This part covers a truck gearbox's top opening (316 x 216 mm, centred at -56 mm) and guides two 21.94 mm shift bars, 18 mm to each side and 40.5 mm below the joint; positions run rearward from the lever's axis, then to the right. Each bar slides 13 mm both ways under up to 490 N, and carries a 28 mm block centred at 0, a circlip with its front face at 73 mm, notches for a sprung 10 mm ball at 48 mm, and one at -125 mm for a 10 mm locking pin between the bars, whose push leaves to the left. M10 threads in the case lie at -223, -140, -57, 26 and 109 mm (each ±127), at (-231,0) and at 114 mm (0, ±64); on top sit a lever tower with M10 screws at (±52,±62) and an M10 breather at (84,70), and the lever's 16 mm tip swings 13 mm fore and aft and 19 mm to the left. Yearly need: 1,500.

Plate, bar guides and stops in one casting keep the bars true to each other. It is sand cast in iron, faced on both sides and painted, and the bores are reamed in a jig.

The plate measures 374 x 282 x 12 mm, with fourteen 11 mm holes. The area over the opening stays as cast, since nothing seals there.

Two lugs, 72 mm wide, hang down and hold the 22 mm bores. The rear lug runs from 27 to 60 mm. Its front face stops the block after 13 mm, and its rear face stops the circlip after 13 mm. With 490 N at 40.5 mm below the joint, its root sees only 1.5 MPa.

Vertical 10.2 mm holes in this lug hold the balls. The front lug has a 10 mm cross bore from the left, through one bar's bore and into the other, for the locking pin.

The lever's window is 48 x 42 mm and sits 9.5 mm to the left, in the middle of its sideways swing.

The part in FreeCAD (millimetres):

```python
"""Shift bar housing, drawn in its place in the gearbox.

x runs rearward from the engine's joint face, y to the right and z up from the gearbox's main axis.
The lever's axis is at x = 436, y = 0, and the joint, this part's underside, at z = 168.5.
"""

from math import radians, tan

import FreeCAD as App
import Part
from FreeCAD import Vector


def grid(us, vs):
    return [(u, v) for u in us for v in vs]


GASKET = 0.5
STOCK = 3
CLEAR = {6: 6.6, 8: 9, 10: 11, 12: 14, 16: 18}
THROW = 13
TOP = 168
OPENING = ((380, 0), (316, 216), 16)  # under the shift bar housing: middle, size, corner
HOUSING, HOUSING_Z = ((375, 0), (374, 282), 16), (TOP + GASKET, TOP + GASKET + 12)
TOP_SCREWS = grid([213 + 83 * k for k in range(5)], (-127, 127)) + [(205, 0)] + grid((550,), (-64, 0, 64))
BAR_D = 22
BAR_Y = 18
BAR_Z = 128
TOWER_X = 436
BLOCK = 28
GATE = 19
BAR_LUGS = (296, 327), (TOWER_X + BLOCK / 2 + THROW, 496)
LOCK_X = 311
LOCK_D = 10
DETENT_X = 484
DETENT_D = 10
WINDOW, BREATHER_AT = ((TOWER_X, -GATE / 2), (48, 42), 11), (520, 70)
TOWER_SCREWS = grid((-52, 52), (-62, 62))
DRAFT = 1.5


def panel(size, corner, height, inset=0):
    """Block with round corners, centred on the origin, that widens upwards by the draft."""
    x, y, r = size[0] / 2 - inset, size[1] / 2 - inset, corner - inset
    cx, cy = x - r, y - r
    grow = height * tan(radians(DRAFT))

    along = Part.Face(Part.makePolygon([
        Vector(-x, -cy, 0),
        Vector(x, -cy, 0),
        Vector(x + grow, -cy, height),
        Vector(-x - grow, -cy, height),
        Vector(-x, -cy, 0),
    ])).extrude(Vector(0, 2 * cy, 0))
    across = Part.Face(Part.makePolygon([
        Vector(-cx, -y, 0),
        Vector(-cx, y, 0),
        Vector(-cx, y + grow, height),
        Vector(-cx, -y - grow, height),
        Vector(-cx, -y, 0),
    ])).extrude(Vector(2 * cx, 0, 0))

    corners = []
    for angle, px, py in ((0, cx, cy), (90, -cx, cy), (180, -cx, -cy), (270, cx, -cy)):
        cone = Part.makeCone(r, r + grow, height, Vector(0, 0, 0), Vector(0, 0, 1), 90)
        cone.rotate(Vector(0, 0, 0), Vector(0, 0, 1), angle)
        cone.translate(Vector(px, py, 0))
        corners.append(cone)
    return along.multiFuse([across] + corners).removeSplitter()


LUG_WIDE, LUG_LOW, ISLAND = 72, BAR_Z - 17, (OPENING[1][0] - 14, OPENING[1][1] - 14)  # the island stays as cast
DETENTS = grid((DETENT_X,), (BAR_Y, -BAR_Y))

low = HOUSING_Z[0] - STOCK

# the casting has its full size at the top of the stock and narrows downwards
inset = (HOUSING_Z[1] + STOCK - HOUSING_Z[0]) * tan(radians(DRAFT))
housing = panel(*HOUSING[1:], HOUSING_Z[1] - HOUSING_Z[0], inset=inset)
housing.translate(Vector(*HOUSING[0], HOUSING_Z[0]))
island = Part.makeBox(
    *ISLAND, STOCK,
    Vector(OPENING[0][0] - ISLAND[0] / 2, OPENING[0][1] - ISLAND[1] / 2, low),
)
housing = housing.fuse(island)

for front, rear in BAR_LUGS:
    lug = panel((rear - front + 3, LUG_WIDE), 5, low - LUG_LOW)
    lug.translate(Vector((front + rear) / 2, 0, LUG_LOW))
    # cut the lugs' faces to size; those of the rear lug are the stops
    between = Part.makeBox(
        rear - front, 2 * LUG_WIDE, low - LUG_LOW, Vector(front, -LUG_WIDE, LUG_LOW)
    )
    housing = housing.fuse(lug.common(between))

housing = housing.removeSplitter()


def drill(points, diameter, depth):
    """Holes down from the top face."""
    return [
        Part.makeCylinder(diameter / 2, depth, Vector(x, y, HOUSING_Z[1]), Vector(0, 0, -1))
        for x, y in points
    ]


tower_screws = [(TOWER_X + x, y) for x, y in TOWER_SCREWS]

holes = [
    Part.makeCylinder(
        BAR_D / 2, BAR_LUGS[1][1] - BAR_LUGS[0][0], Vector(BAR_LUGS[0][0], y, z), Vector(1, 0, 0)
    )
    for y, z in grid((-BAR_Y, BAR_Y), (BAR_Z,))
]
holes.append(
    Part.makeCylinder(LOCK_D / 2, LUG_WIDE + BAR_Y, Vector(LOCK_X, -LUG_WIDE, BAR_Z), Vector(0, 1, 0))
)
holes += drill(DETENTS, DETENT_D + 0.2, HOUSING_Z[1] - BAR_Z)
holes += drill(TOP_SCREWS, CLEAR[10], 15)
holes += drill(tower_screws + [BREATHER_AT], 10, 15)
for hole in holes:
    housing = housing.cut(hole)

(window_x, window_y), (window_long, window_wide), window_corner = WINDOW
window = Part.makeBox(
    window_long, window_wide, 15,
    Vector(window_x - window_long / 2, window_y - window_wide / 2, HOUSING_Z[1] - 15),
)
upright = [e for e in window.Edges if abs(e.Vertexes[0].Z - e.Vertexes[1].Z) > 1]
window = window.makeFillet(window_corner, upright)

result = housing.cut(window).removeSplitter()
Part.show(result)
```
